A wheel with paddles throws water at the people seated beside it. This cover fits the front right and rear left corners; 400 a year.

Sideways sizes are from the vehicle's centre plane, the others from the axle.
- Wheel: tread radius 650 mm, 773 to 847 mm out; paddles radius 600 mm, 555 to 1,065 mm out. It has no suspension. Its outer half may stay open.
- Rail face: 447.5 mm out. Three M8 bolts with spacers 12 mm across and 5 mm long, 407.5 mm up, at 30, 181 and 310 mm toward the vehicle's middle.
- Lamp, on one cover of each pair: 76 × 166 mm, its curved seat of 790 mm radius about a line 40 mm below the axle, 685 mm out, 26.5° toward the middle. Two M6 screws and a lead pass through; a brace from the rail meets the upper screw.
- Cage, over the front cover only: the end of a 32 mm crosswise tube, 607 mm out, its middle 760 mm up and 78 mm away from the vehicle's middle.
- Sun, stones, mud.

A shell this large and thin, a few hundred a year, suits vacuum forming: one tool, no press. ASA stands up to sun.

The sheet is 11 mm thick. Over this tool it grows from about 0.6 to 1.3 m², which leaves 5 mm on average, and the program draws that all over. 5 mm sheet would end at 2.3 mm, loose on the rail's 5 mm long spacers. The sheet is blown up first so that it thins more evenly, but the wall still differs from place to place. The designer of the fittings is therefore asked to cut the spacers to the wall that a trial cover shows at the rail, in place of 5 mm, and to choose the lamp's screws by the wall at the crown.

The crown has a radius of 775 mm about the same line as the lamp's seat, which leaves 80 mm over the tread. From there a flank slopes down to the rail and a lip falls outward to 835 mm. The lip is the tightest place, with about 37 mm over the tread.

Flat sheet would drum, so two beads 15 mm high run along the crown and one of 10 mm along the flank. On the front cover the inner crown bead, at its full height, would clear the end of the cage's tube by only about 4 mm. The tool shapes the inside, and the crown, which touches it first, thins least: any wall over 5 mm under the tube takes from that gap, and 11 mm sheet can take up to 6 mm. So this bead dips to a height of 3 mm under the tube. That leaves nearly 10 mm, and nearly 4 mm even if the sheet doesn't thin there at all. The dip weakens the bead, but the other two run on past it. A raised pad bridges the crown beads and forms the lamp's seat. A rolled rim stiffens each end. The walls are drafted, and the part sits tilted by 3° on its tool, so that it releases.

A 12 mm hole in a dimple drains each end. Every cover gets the lamp holes; on the unlit one, two of them stay open.

CAD program (CadQuery, mm):

```python
"""Right fender, as it lies on its forming tool: x points away from the vehicle's centre plane, y away from the vehicle's middle.

On the vehicle the origin is 685 mm out, 292.5 mm above the axle and 148 mm toward the vehicle's middle;
z leans 24 degrees toward that middle and 3 degrees toward the centre plane. The fender's centre lies 40 mm below the axle.
"""

import math
import cadquery as cq

ORIGIN = cq.Vector(0, 0, 0)
X, Y, Z = cq.Vector(1, 0, 0), cq.Vector(0, 1, 0), cq.Vector(0, 0, 1)
SIDES = (-1, 1)
WHEELBASE = 2100
AXLE_Y = WHEELBASE / 2
RAIL_X = 425
RAIL_W = 45
RAIL_OUT = RAIL_X + RAIL_W / 2
DECK = 1080
HIGH_Z = DECK - RAIL_W / 2
FENDER_R, FENDER_Z, FENDER_IN, FENDER_OUT, FENDER_KNEE, FENDER_BEND, FENDER_T = 775, 610, 566, 812, 590, 36, 5  # 11 mm sheet thins to a wall of 5 on average
FENDER_LEAN, FENDER_DRAFT, FENDER_CHORD, FENDER_HALF, FENDER_LIP_R, FENDER_EDGE, LIP_FALL = 24, 3, 364, 684, 733, 835, 0.5  # the lip falls outward, 1 in 2
RIM_W, RIM_H, RIM_EDGE, RIM_DRAFT = 22, 27, 48, 4  # the rolled rim round each end, which runs on as the lip along the outer side
RIM_PLAN = ((FENDER_EDGE + 12, FENDER_HALF, 72), (558, FENDER_HALF, 150), (RAIL_OUT + 6, 514, 120))  # x, y and radius of an end's corners
LAMP_X, LAMP_ANGLE, LAMP_SCREW_ANGLE, LAMP_PAD_ANGLE, DRAIN_ANGLE = 685, 2.5, 4.5, 7, 55.5
BEADS_X, BEAD_W, BEAD_H, BEAD_SLOPE, BEAD_EDGE, BEAD_ANGLE = (LAMP_X - 52, LAMP_X + 52), 36, 15, 32, 20, 52.5
FLANK_BEAD_H, FLANK_BEAD_ANGLE, LAMP_R = 10, 44, FENDER_R + BEAD_H
DIP_ANGLE, DIP_R, DIP_H = 29.6, 100, 3  # the inner crown bead dips to this height under the end of the cage's tube
LIMITER_D = 12
BRACE_BOLT = cq.Vector(0, -math.tan(math.radians(FENDER_LEAN + LAMP_ANGLE - LAMP_SCREW_ANGLE)), 1) * (HIGH_Z - FENDER_Z)  # in line with the lamp's upper screw
FENDER_BOLTS_Y = (1020, AXLE_Y + BRACE_BOLT.y, 740)


def turn(axis, angle):
    return cq.Location(ORIGIN, axis, angle)


def drill(d, depth):
    """A drill's shape, pointing along z."""
    line = [(0, 0), (d / 2, 0), (d / 2, depth), (0, depth + 0.3 * d)]
    return cq.Workplane("XZ").polyline(line).close().revolve(360, (0, 0, 0), (0, 1, 0)).val()


def outline(rows, inset=0):
    """The edges round anticlockwise rows (u, v, corner radius), drawn in by inset all round."""
    points, spans = [cq.Vector(u, v) for u, v, _ in rows], []
    for a, b, c, (_, _, r) in zip(points[-1:] + points[:-1], points, points[1:] + points[:1], rows):
        n, m = Z.cross(b - a).normalized(), Z.cross(c - b).normalized()
        corner = b + (n + m) * (inset / (1 + n.dot(m)))
        if r:
            r -= math.copysign(1, n.cross(m).z) * inset
            u, v = (a - b).normalized(), (c - b).normalized()
            half = u.getAngle(v) / 2
            reach = r / math.tan(half)
            spans.append((corner + u * reach, corner + (u + v).normalized() * (r / math.sin(half) - r), corner + v * reach))
        else:
            spans.append((corner,))
    edges = []
    for before, span in zip(spans, spans[1:] + spans[:1]):
        edges.append(cq.Edge.makeLine(before[-1], span[0]))
        if len(span) > 1:
            edges.append(cq.Edge.makeThreePointArc(*span))
    return edges


def profile(rows, inset=0):
    """An outline on the XZ plane."""
    return cq.Wire.assembleEdges(outline(rows, inset)).moved(cq.Location(cq.Plane.named("XZ")))


def drafted(plan, low, high, angle, inset=0):
    """A block from low to high whose sides lean in by angle; at z = 0 it has the plan, drawn in by inset."""
    lean = math.tan(math.radians(angle))
    bottom, top = [[e.moved(cq.Location((0, 0, z))) for e in outline(plan, inset + z * lean)] for z in (low, high)]
    faces = [cq.Face.makeFromWires(cq.Wire.assembleEdges(edges)) for edges in (bottom, top)]
    for a, b in zip(bottom, top):
        if a.geomType() == "CIRCLE":
            centre = a.arcCenter()
            corners = [a.startPoint(), b.startPoint(), centre + Z * (high - low), centre]
            side = cq.Face.makeFromWires(cq.Wire.makePolygon(corners, close=True))
            wedge = cq.Solid.revolve(side, math.degrees(a.Length() / a.radius()), centre, centre + Z)
            faces += [f for f in wedge.Faces() if f.geomType() == "CONE"]
        else:
            corners = [a.startPoint(), a.endPoint(), b.endPoint(), b.startPoint()]
            faces.append(cq.Face.makeFromWires(cq.Wire.makePolygon(corners, close=True)))
    return cq.Solid.makeSolid(cq.Shell.makeShell(faces))


def pad(plan, low, high, angle, radius, wall=0):
    """A drafted block with a rounded top edge; with a wall, its hollow."""
    block = cq.Workplane(obj=drafted(plan, low, high - wall, angle, wall))
    return block.faces(">Z").edges().fillet(radius - wall).val()


FENDER_TOOL = turn(Y, FENDER_DRAFT) * cq.Location((-LAMP_X, 0, -FENDER_CHORD))  # from the fender's centre to its forming tool
FENDER_CENTRE = cq.Location((LAMP_X, 0, FENDER_CHORD)) * turn(Y, -FENDER_DRAFT)  # and back
FLANK_SLOPE = math.degrees(math.atan2(FENDER_R - FENDER_KNEE, FENDER_IN - RAIL_OUT))
LIP_CUT_R = 10000  # on the tilted tool, this arc keeps the lip's width even
LIP_CUT_AT = ((FENDER_TOOL * cq.Location((FENDER_EDGE, 0, FENDER_LIP_R))).toTuple()[0][0] - LIP_CUT_R, 0, 0)


def on_fender(side, angle, radius=LAMP_R):
    return turn(X, side * angle) * cq.Location((LAMP_X, 0, radius))


def skin(section, axis, angle):
    """The faces of a section turned about an axis through the origin, without its two flat ends."""
    solid = cq.Solid.revolve(cq.Face.makeFromWires(section), angle, ORIGIN, axis)
    return [f for f in solid.Faces() if f.geomType() != "PLANE" or abs(f.normalAt().dot(axis)) > 0.5]


def fender_bead(middle, slope, angle, height, wall):
    """A stiffening bead with round ends, on a face of the given slope; it runs through angle to each side."""
    seat, sunk = cq.Location(middle) * turn(Y, -slope), 4
    foot = BEAD_W / 2 + (height + sunk + 2 * wall) / math.tan(math.radians(BEAD_SLOPE))
    section = profile([(-foot, -sunk - 2 * wall, 0), (foot, -sunk - 2 * wall, 0), (BEAD_W / 2, height, BEAD_EDGE), (-BEAD_W / 2, height, BEAD_EDGE)], wall)
    low, shoulder, crest = sorted((v.Center() for v in section.Vertices() if v.Center().x > 0), key=lambda p: p.z)
    bottom, summit = cq.Vector(0, 0, low.z), cq.Vector(0, 0, crest.z)
    base = cq.Edge.makeLine(bottom, low)
    flank = cq.Edge.makeBezier([low, shoulder])
    edge = next(e for e in section.Edges() if e.geomType() == "CIRCLE" and e.Center().x > 0)
    top = cq.Edge.makeLine(crest, summit)
    end = skin(cq.Wire.assembleEdges([base, flank, edge, top, cq.Edge.makeLine(summit, bottom)]), Z, 180)
    faces = skin(section.moved(seat), X, 2 * angle)
    faces += [f.moved(seat) for f in end]
    faces += [f.moved(turn(X, 2 * angle) * seat * turn(Z, 180)) for f in end]
    return cq.Solid.makeSolid(cq.Shell.makeShell(faces)).moved(turn(X, -angle))


def lamp_pad(wall):
    """Bridges the groove between the beads."""
    top = LAMP_R - wall
    bridge = (
        cq.Workplane("XZ")
        .moveTo(LAMP_X, top - 10)
        .rect(BEADS_X[1] - BEADS_X[0], 20)
        .revolve(30, (0, 0, 0), (1, 0, 0))
        .rotate((0, 0, 0), (1, 0, 0), -15)
    )
    for s in SIDES:
        beyond = cq.Solid.makeBox(400, 400, 200, cq.Vector(-200, -200, -wall))
        bridge = bridge.cut(beyond.moved(on_fender(s, LAMP_PAD_ANGLE) * turn(X, s * BEAD_SLOPE)))
    return bridge.val().moved(turn(X, LAMP_ANGLE))


def both_ends(rows):
    """The plan on the forming tool, from the corners of one end."""
    return [(x - LAMP_X, s * y, r) for s in SIDES for x, y, r in rows[::s]]


def hoop(rows, wall):
    """An outline turned about the fender's axis, through 72 degrees to each side."""
    section = cq.Workplane("XZ").newObject([profile(rows, wall)]).toPending()
    return section.revolve(144, (0, 0, 0), (1, 0, 0)).rotate((0, 0, 0), (1, 0, 0), -72)


def seams(body, *parts):
    """The edges above the chord along which the parts of a body meet."""
    known = cq.Compound.makeCompound([e for part in parts for e in part.edges().vals()])

    def is_seam(edge):
        middle = edge.positionAt(0.5)
        return middle.z > FENDER_CHORD and cq.Vertex.makeVertex(*middle.toTuple()).distance(known) > 0.01

    return body.edges().filter(is_seam)


def fender_body(wall=0):
    arch = [(RAIL_OUT, 200, 0), (FENDER_OUT + 75, 200, 0), (FENDER_OUT, FENDER_R, 24), (FENDER_IN, FENDER_R, FENDER_BEND), (RAIL_OUT, FENDER_KNEE, FENDER_BEND)]
    lip = [(FENDER_EDGE - 50, 200, 0), (FENDER_EDGE + 90, 200, 0), (FENDER_EDGE + 50, FENDER_LIP_R - 50 * LIP_FALL, 25), (FENDER_EDGE - 50, FENDER_LIP_R + 50 * LIP_FALL, 0)]
    end = FENDER_HALF - RIM_W
    ends = drafted(both_ends([(FENDER_OUT + 190, 200, 0), (FENDER_OUT - 6, end, 62), (FENDER_IN + 4, end, 150), (RAIL_OUT - 110, 300, 0)]), -30, 440, RIM_DRAFT, wall)
    rim = pad(both_ends(RIM_PLAN), -24, RIM_H, RIM_DRAFT, RIM_EDGE, wall)
    raised = [*[fender_bead((x, 0, FENDER_R), 0, BEAD_ANGLE, BEAD_H, wall) for x in BEADS_X], lamp_pad(wall),
              fender_bead(((RAIL_OUT + FENDER_IN) / 2, 0, (FENDER_KNEE + FENDER_R) / 2), FLANK_SLOPE, FLANK_BEAD_ANGLE, FLANK_BEAD_H, wall)]

    crown, ends = hoop(arch, wall), cq.Workplane(obj=ends.moved(FENDER_CENTRE))
    body = crown.intersect(ends)
    body = seams(body, crown, ends).fillet(16 - wall)

    shell, ledge = body, hoop(lip, wall)
    body = shell.union(ledge)
    if not wall:  # the sheet rounds the tool's corner at the root of the lip
        body = seams(body, shell, ledge).fillet(3)

    for feature in (rim.moved(FENDER_CENTRE), *raised):
        body = body.union(feature)
    for s in SIDES:  # dimples round the end holes
        dimple = cq.Solid.makeCone(8 + 0.25 * wall, 19 + 0.25 * wall, 6)
        body = body.cut(dimple.moved(on_fender(s, DRAIN_ANGLE, FENDER_R - 4 - wall)))
    dip = cq.Solid.makeCylinder(DIP_R + wall, 100, cq.Vector(0, 0, -50))  # the dip under the cage's tube
    dip_at = cq.Location((BEADS_X[0] - LAMP_X, 0, 0)) * on_fender(1, -DIP_ANGLE, FENDER_R + DIP_H + DIP_R)
    body = body.cut(dip.moved(dip_at * turn(Y, -90)))
    return body.val().moved(FENDER_TOOL)


def fender_holes():
    spots = [(on_fender(1, LAMP_ANGLE + a, LAMP_R + 1), d) for a, d in ((-LAMP_SCREW_ANGLE, 12), (0, 22), (LAMP_SCREW_ANGLE, 12))]
    spots += [(on_fender(s, DRAIN_ANGLE, FENDER_R - 3), 12) for s in SIDES]
    spots += [(turn(X, -FENDER_LEAN) * cq.Location((RAIL_OUT - 1, y - AXLE_Y, HIGH_Z - FENDER_Z)) * turn(Y, -90), LIMITER_D) for y in FENDER_BOLTS_Y]
    return [drill(d, 12).moved(FENDER_TOOL * p * turn(X, 180)) for p, d in spots]


def make_right_fender():
    above = cq.Workplane("XY").box(2000, 2000, 1000, centered=(True, True, False))
    fender = cq.Workplane(obj=fender_body()).intersect(above).cut(cq.Workplane(obj=fender_body(FENDER_T)))
    lip_cut = cq.Solid.makeCylinder(LIP_CUT_R, 2 * FENDER_R, cq.Vector(0, 0, -FENDER_R))
    fender = fender.intersect(cq.Workplane(obj=lip_cut.moved(cq.Location(LIP_CUT_AT) * turn(Z, 180))))  # the cut through the lip opens the wheel arch
    for hole in fender_holes():
        fender = fender.cut(cq.Workplane(obj=hole))
    return fender


result = make_right_fender()
```
